The front fairing of a driverless tractor is also its bumper. It slides back when it touches something. Two cross bars carry it, and this is the bar.

1. The fairing's outer faces are 300 mm apart. At each end a sleeve 6.1 mm long sits between the bar's end and the fairing's outer face, held by an M6 × 16 screw. On one side a 1.9 mm sheet is clamped in as well.
2. Two steel side plates, 4.8 mm thick and 146 mm apart inside, carry the bar.
3. A spring hooks round the rear bar's middle and pulls with 100 to 270 N.
4. An inductive switch with 4 mm range must sense the rear bar.
5. Both bars meet fixed steel plates at the ends of the stroke.
6. Push on an end: 500 N.

80 a year, outdoors.

One bar does four jobs here: it carries the fairing, anchors the spring, acts as the end stop and is the switch's target. The switch rules out aluminium or plastic, because an inductive sensor loses much of its range on aluminium and sees no plastic at all. So it is S355, welded into the side plates, and round, which lets the spring's hook seat at any angle.

The length follows from the fairing: 300 less two sleeves and the sheet is 285.9 mm.

With a diameter of 25.4 mm the ends stand 66 mm out of the side plates. A push of 500 N there gives 33 Nm, or 21 MPa. The spring's 270 N adds little.

The bar is sawn from stock, and each end gets a blind M6 thread 20 mm deep. There are no shoulders or flats. Front and rear bars are the same piece and can't be fitted the wrong way round. The side plates' holes locate it across but not along its length, so it is set before welding: 66.2 mm out of the plate on the plain side, and 64.3 mm on the side with the sheet.

The model, in CadQuery:

```python
"""Fairing bar."""

import cadquery as cq

T2 = 1.9
PITCH = {3: 0.5, 4: 0.7, 5: 0.8, 6: 1, 8: 1.25, 10: 1.5, 12: 1.75, 14: 2, 16: 2}
STANDOFF_D, STANDOFF_THREAD = 25.4, 20
SHELL_WALL = 5.6
SKIN_PLAY = 0.5
PANEL_SLEEVE = (6.4, 10.06, SHELL_WALL + SKIN_PLAY)
FAIRING_HALF = 150


def core_of(thread, pitch):
    """The stock drill for a thread."""
    return round(thread - pitch, 1) if thread - pitch < 13 else round(2 * (thread - pitch)) / 2


def tap_blind(body, thread, face, depth, pitch=None):
    """A blind tapped hole in the middle of an end face, with the core hole that runs on under it."""
    pitch = pitch or PITCH[thread]
    return (
        body.faces(face)
        .workplane(origin=(0, 0, 0))
        .hole(thread, depth)
        .faces(face)
        .workplane(origin=(0, 0, 0))
        .hole(core_of(thread, pitch), depth + 3 * pitch)
    )


FAIRING_BAR_X = FAIRING_HALF - PANEL_SLEEVE[2]
FAIRING_BAR_LENGTH = 2 * FAIRING_BAR_X - T2

bar = cq.Workplane("XY").circle(STANDOFF_D / 2).extrude(FAIRING_BAR_LENGTH)
bar = tap_blind(bar, 6, "<Z", STANDOFF_THREAD)
bar = tap_blind(bar, 6, ">Z", STANDOFF_THREAD)

result = bar
```
